Under the deck of a table positioner runs a flat bar, 50 mm wide and 10 mm thick, which keeps the deck level and carries the slide's rail. This part holds one end of the bar to the inner face of a frame beam. Below the beam's top edge, the bar's underside is at 12 mm, a slot for an M6 nut at 20 mm, and a 4.1 mm locating hole through the hollow beam's 2 mm skin, for a dowel that stands out 5 mm, at 38 mm, in line with the bar's centre. The bar has two M6 threads 32 mm apart, 10 mm from the beam's face. Take 100 N downward as the worst load. Ten a year are wanted.

Ten pieces a year suit a length of flat bar, sawn and drilled. The block is 50 mm wide like the bar above it, 20 mm deep and 32 mm high, in 6061-T6.

One 6.6 mm hole, 8 mm below the top, takes the screw to the beam's slot. Two upright 6.6 mm holes, 32 mm apart, let the bar be screwed on from below, so no heads stand up under the deck. They pass 9.4 mm clear of the cross hole.

A single screw in a slot would let the block slide along the beam or turn. A 4 mm dowel 18 mm below the screw fixes its place along the beam. The block could still turn about the dowel, with the screw running along the slot, so it is set level and then held by the screw's grip. At 6 N m an M6 screw presses with about 5 kN; with friction of 0.15 that resists 750 N x 18 mm = 13.5 N m, against 2.5 N m from 100 N at the bar's edge, 25 mm out. The dowel's hole is reamed to 3.98 mm for a press fit and countersunk on the beam side. The 100 N is small for this section; the connections set the size.

The model, in build123d:

```python
"""Bar bracket. The origin is the middle of the block's underside, 44 mm below the beam's top edge; z points up and y to the beam."""

from build123d import *

FOOT_RISE = 30  # bench to the beams' underside
BEAM_H = 80
CORE_PITCH = 40
DECK_Z = FOOT_RISE + BEAM_H
BEAM_Z = FOOT_RISE + BEAM_H / 2
UPPER_Z = BEAM_Z + CORE_PITCH / 2
DECK_T = 2
BAR_W = 50
BAR_T = 10
BAR_Z = DECK_Z - DECK_T - BAR_T
BRACKET_D, BRACKET_H, BRACKET_PITCH = 20, 32, 32
BRACKET_DOWEL_Z = BEAM_Z + 2
BRACKET_Z = BAR_Z - BRACKET_H
DOWEL_D = 4
DOWEL_PRESS = 0.02
LEAD_IN = 0.3
CLEAR = {4: 4.5, 5: 5.5, 6: 6.6, 8: 8.4}
ON = (Align.CENTER, Align.CENTER, Align.MIN)
UP = (0, 0, 1)
REAR = (0, 1, 0)


def facing(at, z=UP, x=None):
    """A place whose z axis, and x axis if given, point the stated ways."""
    return Location(Plane(at, x_dir=x, z_dir=z))


with BuildPart() as bracket:
    Box(BAR_W, BRACKET_D, BRACKET_H, align=ON)
    with GridLocations(BRACKET_PITCH, 0, 2, 1):
        Hole(CLEAR[6] / 2)
    with Locations(facing((0, 0, UPPER_Z - BRACKET_Z), REAR)):
        Hole(CLEAR[6] / 2)
    with Locations(facing((0, BRACKET_D / 2, BRACKET_DOWEL_Z - BRACKET_Z), REAR)):
        CounterSinkHole((DOWEL_D - DOWEL_PRESS) / 2, DOWEL_D / 2 + LEAD_IN, counter_sink_angle=90)  # reamed

result = bracket.part
```
